This part joins an upright slide column to a machine table. Datum: the middle of the column's front face, at its foot. The column is 166 mm wide and 145 mm deep. The column has M8 threads underneath, at 35 mm to each side and 12.5 mm back, and at 75.5 mm to each side, 53 and 123 mm back. The table has M10 threads 100 mm to each side, 3 and 148 mm back, and 8 mm locating pins 100 mm to each side, 75 mm back, which stand out 8 mm; the right one is a diamond pin. An air cylinder 54 mm square, its axis 58 mm back, reaches 14 mm below the column's foot and must come out to the rear. The table is free from 31 mm in front to 170 mm behind. A blocked stroke pulls the column up with 530 N, 147 mm in front. 40 a year.

The cylinder reaches below the column's foot, so the base has to be thicker than 14 mm and open around it. A 15 mm S355 plate leaves 1 mm above the table. A bay 60 mm wide gives the cylinder 3 mm on each side and runs out through the rear edge, so the cylinder can be taken out with the column standing.

The plate is 226 x 175 mm, wide enough to keep the table screws outside the column, where a key reaches them. In a blocked stroke the front pair takes about 530 x 310 / 160 / 2 = 510 N each, little for M10.

The column's screws come from below and are countersunk, so the underside lies flat. Both faces are ground after laser cutting and drilling, since the column stands as square as this plate is flat. Blind holes fit over the pins.

CAD program (FreeCAD, mm):

```python
"""Column base."""

import FreeCAD as App
import Part
from FreeCAD import Vector

UP = Vector(0, 0, 1)
DOWN = Vector(0, 0, -1)
SIDES = (-1, 1)
CLEAR = {3: 3.4, 4: 4.5, 5: 5.5, 6: 6.6, 8: 9, 10: 11}
SUNK_HEAD = 2.24  # ISO 10642 head, in diameters
PLATE = 15
THICK_PLATE = 25
COLUMN_W = 136
COLUMN_SCREWS = [(s * 35, THICK_PLATE / 2) for s in SIDES]
CHEEK_FOOT_Y = (53, 123)
BASE_W, BASE_Y = 226, (-12, 163)
BASE_SCREWS = [(s * 100, y) for s in SIDES for y in (3, 148)]
BASE_DOWELS, DOWEL = [(s * 100, 75) for s in SIDES], (8, 16)
CYLINDER_Y = 58
CYLINDER_BAY = 60


def rounded_block(width, length, y, radius):
    """A block as thick as the plate, centred on x = 0, with rounded upright edges."""
    box = Part.makeBox(width, length, PLATE, Vector(-width / 2, y, -PLATE))
    upright = [e for e in box.Edges if e.BoundBox.ZLength > PLATE / 2]
    return box.makeFillet(radius, upright)


def sink(shape, points, face, section):
    """Cuts a hole of the half section (radius, depth) at each point of a face that looks along face."""
    cutters = []
    for p in points:
        for (r1, top), (r2, bottom) in zip(section, section[1:]):
            start = Vector(*p) - face * top
            if r1 == r2:
                cutters.append(Part.makeCylinder(r1, bottom - top, start, -face))
            else:
                cutters.append(Part.makeCone(r1, r2, bottom - top, start, -face))
    return shape.cut(cutters)


def holes(shape, points, face, d, depth):
    return sink(shape, points, face, [(d / 2, 0), (d / 2, depth)])


def dowel_holes(shape, points, face, d):
    """Blind, so that the pin is shut in between the two plates."""
    depth = DOWEL[1] / 2 + 0.8
    return sink(shape, points, face, [(d / 2 + 0.5, 0), (d / 2, 0.5), (d / 2, depth), (0, depth + 0.3 * d)])


def countersunk(shape, points, face, d, depth):
    head, hole = SUNK_HEAD * d / 2, CLEAR[d] / 2
    return sink(shape, points, face, [(head, 0), (hole, head - hole), (hole, depth)])


CHEEK_X = (COLUMN_W + PLATE) / 2
CHEEK_FEET = [(s * CHEEK_X, y) for s in SIDES for y in CHEEK_FOOT_Y]

base = rounded_block(BASE_W, BASE_Y[1] - BASE_Y[0], BASE_Y[0], 5)
base = holes(base, [(x, y, 0) for x, y in BASE_SCREWS], UP, CLEAR[10], PLATE)
base = dowel_holes(base, [(x, y, -PLATE) for x, y in BASE_DOWELS], DOWN, DOWEL[0] + 0.02)
base = base.cut(rounded_block(CYLINDER_BAY, BASE_Y[1], CYLINDER_Y - CYLINDER_BAY / 2, 8))
base = countersunk(base, [(x, y, -PLATE) for x, y in COLUMN_SCREWS + CHEEK_FEET], DOWN, 8, PLATE)

result = base.removeSplitter()
Part.show(result)
```
